- Job: keep the top of a pillar drill's table rack against the column, while the rack travels all the way round with the table.
- Column: ground steel, 59.95 mm across, with no hole or groove to locate on.
- Rack: a bar 14 mm wide and 8 mm thick, its inner face 30.1 mm from the column's axis. The top is cut at 45 degrees, with the inner edge highest. That edge is the datum for heights.
- Room: the edge of the raised table comes to 23 mm below the datum, and the drill's head starts 180 mm above it.
- Loads: no weight rests here. If the bracket sticks while it is wound down, the rack is pushed up.
- It is in plain view, and is touched by oily hands.
- We build 5,000 machines a year, with one in each.

A plain ring does this job, because the rack may stop at any angle. It is turned from tube in free-cutting steel, which suits boring, parting and tapping in quantity, and is plated because it is in view.

The 60 mm bore slides over the column. At its lower end a 45 degree bevel, 6 mm deep, opens to 72 mm across. The rack's sloping top reaches 4 mm into it, and the 2.5 mm rim outside stops the rack from leaning out. The collar is set with about 1 mm of play above the rack's top corners, which would touch first, since a tight one would stop the rack from sliding round.

One M6 set screw locks the ring at any height, so the column needs no machining. It sits 11 mm up, clear above the bevel. The wall there is 8.5 mm, so an 8 mm screw does not stand out. The whole ring is 77 mm across and 17 mm high.

CAD program (OpenSCAD, mm):

```openscad
// Rack collar. Heights are from its underside, which is set 4 mm below the datum, the rack's top inner edge.

$fn = 192;

COLUMN_D = 60;
COLLAR_D = 77;
COLLAR_H = 17;
COLLAR_SCREW_Z = 11;
RACK_LIP = 7;
eps = 0.1;

r = COLLAR_D / 2;
bore = COLUMN_D / 2;
lip = RACK_LIP - 1;

module collar() {
    difference() {
        rotate_extrude()
            polygon([
                [bore + lip, 0],
                [r - 0.5, 0],
                [r, 0.5],
                [r, COLLAR_H - 1],
                [r - 1, COLLAR_H],
                [bore, COLLAR_H],
                [bore, lip]
            ]);
        translate([0, 0, COLLAR_SCREW_Z])
            rotate([-90, 0, 0])
                cylinder(d = 6, h = r + eps);  // M6
    }
}

collar();
```
